A battery pool cleaner is pushed along the pool floor by a water jet and rolls on four free wheels, sometimes in tight curves. Design the wheel. It turns on a fixed nylon pin of 7.0 mm, which swells by 0.2 mm in water and has a slot 2 mm wide through it from top to bottom, between two cheeks whose inner faces stand 24.7 mm apart. Measured from the pin's axis, the floor lies 26.5 mm below and the nearest ceiling 28 mm above. The wheel always runs wet, in chlorinated water with some sand, and nobody greases it. Its worst load comes on land, when the cleaner is set down full of water: up to 48 N on one wheel. 120,000 are needed a year.

Wet running on nylon without grease points to acetal, which slides well and hardly swells. At this volume it is injection moulded.

The axle height gives a diameter of 53 mm. Only a flange 3 mm wide touches the floor, because a wide tread would scrub in curves. The rest is a drum of 37 mm, hollowed from both sides to a 2.4 mm web with six thin spokes on each face, so that no thick section sinks and the mould opens straight along the axle.

The bore is 7.5 mm at its middle and opens slightly to both ends for draft. On the swollen pin 0.3 mm of play remains. The hub is 23.4 mm long, which leaves 1.3 mm between the cheeks. Under load the wheel tips onto the half of its bore below the flange, and the pressure stays low, though the pin's slot carries nothing: 48 N / ((7 − 2) × 11.7 mm) = 0.8 MPa. That length also steadies the wheel against its flange, which stands to one side.

The part in build123d (millimetres):

```python
"""Wheel. About z, flange up: a spoked drum and the thin flange that runs on the floor."""

import math
from build123d import *

DRAFT = 1
RIB_DRAFT = 0.6
WHEEL_D, WHEEL_W, WHEEL_FLANGE, DRUM_D, DRUM_WALL = 53, 20, 3, 37, 2.4
HUB_D, HUB_W, SPOKES, SPOKE_T = 12.4, 23.4, 6, 1.6
AXLE_HOLE = 7.5
LOW = (Align.CENTER, Align.CENTER, Align.MIN)
INSIDE = 1


def lean(height, angle=DRAFT):
    return abs(height) * math.tan(math.radians(angle))


def up(z):
    return Plane.XY.offset(z)


def down(z):
    return Plane((0, 0, z), x_dir=(1, 0, 0), z_dir=(0, 0, -1))


def sharp_edges(builder, where=lambda middle: True, way=INSIDE):
    """The sharp inside corners, or the outside edges, whose middles lie there."""
    sides = {}
    for face in builder.faces():
        for edge in face.edges():
            if edge.length > 0.01 and where(edge @ 0.5):
                sides.setdefault(edge, []).append(face.normal_at(edge @ 0.5))
    return [edge for edge, normals in sides.items() if way * normals[0].cross(edge % 0.5).dot(normals[-1]) > 0.3]


def post(d, z0, z1, draft=RIB_DRAFT):
    """A round boss or cored hole, d across at z0, that narrows toward z1 (widens, with a negative draft)."""
    foot, height = up(z0) if z1 > z0 else down(z0), abs(z1 - z0)
    return Solid.make_cone(d / 2, d / 2 - lean(height, draft), height, foot) if draft else Solid.make_cylinder(d / 2, height, foot)


def block(length, width, z0, z1, draft=DRAFT, r=0):
    """A rib, pad or pocket, length by width at z0, that narrows toward z1 (widens, with a negative draft)."""
    if draft < 0:
        grown = lean(z1 - z0, -draft)
        return block(length + 2 * grown, width + 2 * grown, z1, z0, -draft, r and r + grown)
    with BuildPart() as pad:
        with BuildSketch(up(z0) if z1 > z0 else down(z0)):
            RectangleRounded(length, width, r) if r else Rectangle(length, width)
        extrude(amount=abs(z1 - z0), taper=draft)
    return pad.part


side, r = WHEEL_W / 2, DRUM_D / 2
back = side - WHEEL_FLANGE
with BuildPart() as wheel:
    with Locations((0, 0, back)):
        Cylinder(WHEEL_D / 2, WHEEL_FLANGE, align=LOW)
    fillet(wheel.edges().filter_by(GeomType.CIRCLE), WHEEL_FLANGE / 2 - 0.3)
    add(post(DRUM_D, back, -side))
    for way in (1, -1):
        add(post(DRUM_D - 2 * DRUM_WALL - 0.4, way * side, way * DRUM_WALL / 2, 1.5), mode=Mode.SUBTRACT)
        add(post(HUB_D, 0, way * HUB_W / 2))
    fillet(sharp_edges(wheel), DRUM_WALL / 2)
    for way in (1, -1):
        with PolarLocations((r + HUB_D / 2) / 2 - 1, SPOKES):
            add(block(r - HUB_D / 2, SPOKE_T, 0, way * (side - 3)))
        add(post(AXLE_HOLE, 0, way * HUB_W / 2, -RIB_DRAFT), mode=Mode.SUBTRACT)

result = wheel.part
```
